A floor-standing beading machine sits on a steel-framed cabinet. This part is the upright at each of the cabinet's corners.

- Stand on a foot plate and carry the underside of the deck 539 mm above it.
- Give the frame rails a flat face to butt against, on the two inner sides. The rails are 30 mm square and meet the post in its lowest and highest 30 mm. At the cabinet's left end, a bar 40 mm wide and 20 mm high, welded under the deck, takes the place of the upper cross rail.
- Take the 2 mm side sheet flat on its outer side. The end sheet butts against an inner side, with its face 4 mm in from the cabinet's end.
- Let the left door's lock cam catch behind the front left post, on its inner side at mid-height.
- The machine weighs 540 kg with oil. On an uneven floor two posts may carry all of it, 2.65 kN each.
- Dusty workshop.
- 240 a year, without dedicated tools.

Square tube, 30 x 30 x 3 mm in S235, matches the rails, so every joint is a square butt. The post's flat is narrower than the rails, 22 mm as drawn, so their upright walls stand over its rounded corners. The weld fills the groove there, and is ground flush under the side sheet. It is bought as stock and sawn to 539 mm. At 240 a year that needs no tool, and S235 welds readily.

The load hardly tests it. The section has about 311 mm², so 2,650 N / 311 mm² gives 8.5 MPa.

The tube's outer corners are drawn rounded to 4 mm. The end sheet lies 4 mm in from the cabinet's end, which is just where that flat begins. Cold-formed stock with a 3 mm wall is rounder, 4.8 to 7.2 mm to EN 10219, so a wedge-shaped gap of up to 0.8 mm is left at the sheet's face, which the weld fills.

Both ends are cut square and left open, because the foot plate and the deck cover them. The post has no holes: nothing is screwed to it, and the lock's cam only bears on it.

The model, in OpenSCAD:

```openscad
// Corner post.

$fn = 96;

FOOT_T = 8;
TUBE = 30;
TUBE_WALL = 3;
TUBE_R = 4;
Z_DECK = 555;
DECK_T = 8;
Z_FRAME = Z_DECK - DECK_T;

length = Z_FRAME - FOOT_T;
width = TUBE;
eps = 0.01;

module rounded_rectangle(width, height, radius) {
    offset(r = radius)
        square([width - 2 * radius, height - 2 * radius], center = true);
}

module hollow_section(width, height, wall = TUBE_WALL) {
    difference() {
        rounded_rectangle(width, height, TUBE_R);
        rounded_rectangle(width - 2 * wall, height - 2 * wall, TUBE_R - wall);
    }
}

linear_extrude(height = length)
    hollow_section(width, TUBE);
```
